Design the left hand of a life-size gesturing humanoid, with fingers that needn't move. It hangs on a metal wrist block whose flat underside, 24 mm across the palm's thickness and 30 mm across its width, lies 27 mm below the upper wrist axis; the block's middle is 5 mm outboard of that axis's centre, and two M4 screws come down through it, 6 mm to each side of its middle along the 24 mm side. A 1 kg load may hang 90 mm below the axis with the hand held level in any direction, and three hands are needed a year.

One solid piece in PA12 does it. Printing gives palm, thumb and four knuckled fingers without a mould or joints to assemble, and paint finishes them. The fingers are 18 to 20 mm thick near the root and 15 to 17 near the tip, so they stand knocks better than thin lifelike ones. The longest ends 196 mm below the wrist axis.

The wrist block sits in a pocket with 0.2 mm of play all round. Its rim, 6 mm high, keeps the hand from twisting on the screws. Two 5 mm holes, 10 deep, take threaded inserts. With the hand level, 1 kg acts 63 mm from the seat: 9.81 × 63 = 618 N mm. The solid hand itself weighs about 0.3 kg, centred about 60 mm from the seat, and adds 9.81 × 0.3 × 60 = 177 N mm, which makes 795 N mm. The worst case pries over an edge 12 mm from the block's middle, with the inserts 6 and 18 mm from that edge. The farther one is then pulled with 795 / (18 + 6²/18) = 40 N, which is little.

CAD program (CadQuery, mm):

```python
"""Left hand."""

import math
import cadquery as cq

X, Y, Z = cq.Vector(1, 0, 0), cq.Vector(0, 1, 0), cq.Vector(0, 0, 1)
YOKE_GAP = 18
YOKE_T = 6
YOKE_BASE = -27
HAND_SCREWS, YOKE_L = (-1, 11), 24
PALM = [(-118, 1, 23, -41, 39, 2.6), (-95, -2, 24, -42, 40, 2.6), (-70, -7, 26, -40, 38, 2.5), (-45, -12, 27, -34, 33, 2.4), (-21, -12, 26, -29, 29, 2.4)]
FINGERS = [((12, -29, -93), (13, -44, -185), 10.5, 8), ((12, -9, -95), (13, -12, -196), 10.5, 8),
           ((12, 10, -93), (12, 14, -184), 10, 7.5), ((12, 28, -87), (11, 37, -158), 9.5, 7)]  # root, tip and their radii
THUMB = ((4, -11, -30), (-14, -58, -138), [(0, 14, 0), (24, 19, -5), (50, 17, -10), (76, 12, -8), (100, 10.5, -4), (120.5, 9.5, 0)])  # along, radius, bow


def section(x, y0, y1, z0, z1, n, mid):
    """The outline across X at x: y0 to y1 wide at height mid, z0 to z1 high. n: 2 is an ellipse, 3 is full; (above, below)."""
    y, half, edges = (y0 + y1) / 2, (y1 - y0) / 2, []
    for high, power in zip((z1 - mid, z0 - mid), n):
        turns = [k * math.pi / 200 for k in range(201)]
        fine = [cq.Vector(x, y + half * math.copysign(abs(math.cos(t)) ** (2 / power), math.cos(t)), mid + high * (abs(math.sin(t)) ** (2 / power) if 0 < t < turns[-1] else 0)) for t in turns]
        run = [0]
        for a, b in zip(fine, fine[1:]):
            run.append(run[-1] + (b - a).Length)
        points = [fine[0]]
        for k in range(1, 12):
            s = run[-1] * k / 12
            i = max(j for j in range(200) if run[j] <= s)
            points.append(fine[i] + (fine[i + 1] - fine[i]) * ((s - run[i]) / (run[i + 1] - run[i])))
        points.append(fine[-1])
        ways = [cq.Vector(0, 0, math.copysign(run[-1] / 12, way * high)) for way in (1, -1)]
        edges.append(cq.Edge.makeSpline(points, tangents=ways, parameters=list(range(13)), scale=False))
    return cq.Wire.assembleEdges(edges)


def domed(row, depth):
    """Rows that close an end over depth."""
    x, y0, y1, z0, z1, n, mid = row
    y = (y0 + y1) / 2
    return [(x + depth * (1 - math.sqrt(1 - f * f)), y + (y0 - y) * f, y + (y1 - y) * f, mid + (z0 - mid) * f, mid + (z1 - mid) * f, n, mid)
            for f in (0.12, 0.2, 0.3, 0.4, 0.5, 0.6, 0.7, 0.8, 0.87, 0.93, 0.97, 0.99, 1)]


def even(rows, count):
    """Rows at even steps, on curves that pass through the given ones and never overshoot them."""
    flat = [(*r[:5], r[5], r[5], r[6]) for r in rows]
    steps = [math.hypot(b[0] - a[0], max(abs(v - u) for u, v in zip(a[1:5], b[1:5]))) for a, b in zip(flat, flat[1:])]
    rates = [[(v - u) / h for u, v in zip(a, b)] for a, b, h in zip(flat, flat[1:], steps)]
    slopes = [rates[0], *([2 * p * q / (p + q) if p * q > 0 else 0 for p, q in zip(a, b)] for a, b in zip(rates, rates[1:])), rates[-1]]
    out = []
    for i in range(count):
        s, k = i * sum(steps) / (count - 1), 0
        while k < len(steps) - 1 and s > steps[k]:
            s, k = s - steps[k], k + 1
        t, h = s / steps[k], steps[k]
        r = [(1 + 2 * t) * (1 - t) ** 2 * a + t * (1 - t) ** 2 * h * p + t * t * (3 - 2 * t) * b + t * t * (t - 1) * h * q
             for a, b, p, q in zip(flat[k], flat[k + 1], slopes[k], slopes[k + 1])]
        out.append((*r[:5], (r[5], r[6]), r[7]))
    return out


def lofted(rows, at, start=0, end=0, count=12):
    """A smooth solid along the x of `at` through rows (x, y0, y1, z0, z1, n, mid); start and end are the depths of domed ends."""
    rows = [(*r[:6], r[6] if len(r) > 6 else (r[3] + r[4]) / 2) for r in rows]
    for way, depth in ((1, start), (-1, end)):
        first, *rest = rows[::way]
        rows = ((domed(first, way * depth) if depth else [first]) + rest)[::way]
    return cq.Solid.makeLoft([section(*r).moved(at.location) for r in even(rows, count)])


UPRIGHT = cq.Plane((0, 0, 0), xDir=Z, normal=Y)


def digit(root, tip, rows):
    """A finger or toe with a round tip; rows are the place along it, its radius and its bow."""
    way = cq.Vector(tip) - cq.Vector(root)
    plane = cq.Plane(root, xDir=way, normal=X.cross(way))
    return lofted([(x, -r, r, bow - r, bow + r, 2.1) for x, r, bow in rows], plane, end=rows[-1][1] * 1.1, count=26)


def jointed_digit(root, tip, r0, r1):
    length = math.dist(root, tip)
    return digit(root, tip, [(length * f, r0 + (r1 - r0) * f + knuckle, 0) for f, knuckle in ((0, -1.5), (0.25, 0), (0.4, -0.4), (0.56, 0.4), (0.7, -0.2), (1, 0.3))])


def make_left_hand():
    hand = cq.Workplane(obj=lofted(PALM, UPRIGHT, start=16, count=20))
    for finger in FINGERS:
        hand = hand.union(jointed_digit(*finger))
    hand = hand.union(digit(*THUMB))
    seat = (  # seat of the wrist yoke
        cq.Workplane("XY", origin=(sum(HAND_SCREWS) / 2, 0, YOKE_BASE))
        .box(YOKE_L + 0.4, YOKE_GAP + 2 * YOKE_T + 0.4, 20, centered=(True, True, False))
    )
    screws = (
        cq.Workplane("XY", origin=(0, 0, YOKE_BASE))
        .pushPoints([(x, 0) for x in HAND_SCREWS])
        .circle(5 / 2)
        .extrude(-10)
    )
    return hand.cut(seat).cut(screws)


result = make_left_hand()
```
